Spinning brushes throw water sideways. On each side of a scrubber's brush deck a flexible wiper keeps it in the path of the squeegee.

Datum: the middle one of three M4 threaded holes in the deck's upright flange, 90 mm above the floor with new brushes.

- The other two holes lie 50 mm ahead and behind.
- The flange's top edge is 10 mm above the holes. A steel strip clamps the wiper from outside, down to 14 mm below them.
- The drive wheel's tread begins 81 mm behind the datum, and the deck can move 3 mm toward it.
- On the inside, the rim of the spinning brush comes within 5 mm of the wiper.
- On the outside, a finger of the bumper lies 11 mm from the flange, its underside 9 mm below the datum. The deck lifts past it by up to 60 mm.
- As the brushes wear, the deck sinks by up to 22 mm; the wiper must give way.
- Speed up to 1.1 m/s over wet tile and ribbed paving, with detergent.
- 200 a year.

The wiper should just touch the floor with new brushes and then fold as the deck sinks. I cut it from 3 mm EPDM sheet, which stands water and detergent and needs no mould.

It is 100 mm high: 90 from the holes down to the floor and 10 up to the flange's edge. Below the clamping strip 76 mm hang free, enough to bend as the deck sinks by 22 mm. But the rubber must bend outward, and on an upright flange nothing makes it: it hangs plumb, and when the deck comes down with worn bristles it meets the floor up to 22 mm before them and can fold inward under the brush. So I ask the deck's designer to lean its flange 5 degrees, top inward, before the deck is made. That sets the rubber's foot 8 mm outside the holes (90 x tan 5°), where the floor's push bends it outward. The robot must also roll as the deck comes down, so that friction doesn't hold the foot. More lean would press the rubber against the bumper's finger: with the deck fully up, the finger's underside is 69 mm below the holes, and there the rubber already takes 9 of the 11 mm (69 x tan 5° + 3). On the leaning flange the wiper ends 0.3 mm above the floor (90 - 90 x cos 5°), which the first wear of the brushes takes up.

The length is 138 mm, even about the middle hole. The rear end then stops 12 mm ahead of the tyre, and 9 when the deck moves back. Because the shape is the same both ways, one piece fits left and right. Three 4.5 mm holes take the M4 screws, and the corners are rounded by 3 mm.

The part in build123d (millimetres):

```python
"""Side wiper, drawn flat: y points up the flange, which is to lean 5 degrees, and z outward from it."""

from functools import cache
from build123d import *

CLEAR = {3: 3.4, 4: 4.5, 5: 5.5, 6: 6.6, 8: 9}  # ISO 273 clearance holes
WIPER_L = 138
WIPER_SCREW_Z = 90
WIPER_PITCH = 50
BLADE_T = 3


def drill(d, places, depth=40):
    """Holes along the z axis of each place, depth / 2 to both sides."""
    with Locations(*places):
        Cylinder(d / 2, depth, mode=Mode.SUBTRACT)


def block(x, y, z, mode=Mode.ADD):
    """A box between two values on each axis."""
    with Locations((sum(x) / 2, sum(y) / 2, sum(z) / 2)):
        Box(abs(x[1] - x[0]), abs(y[1] - y[0]), abs(z[1] - z[0]), mode=mode)


def wiper_plate(bottom, t):
    with BuildPart() as plate:
        block((-WIPER_L / 2, WIPER_L / 2), (bottom, 10), (0, t))
        fillet(plate.edges().filter_by(Axis.Z), 3)
        drill(CLEAR[4], [Pos(k * WIPER_PITCH, 0) for k in (-1, 0, 1)])
    return plate.part


@cache
def make_side_wiper():
    return wiper_plate(-WIPER_SCREW_Z, BLADE_T)


result = make_side_wiper()
```
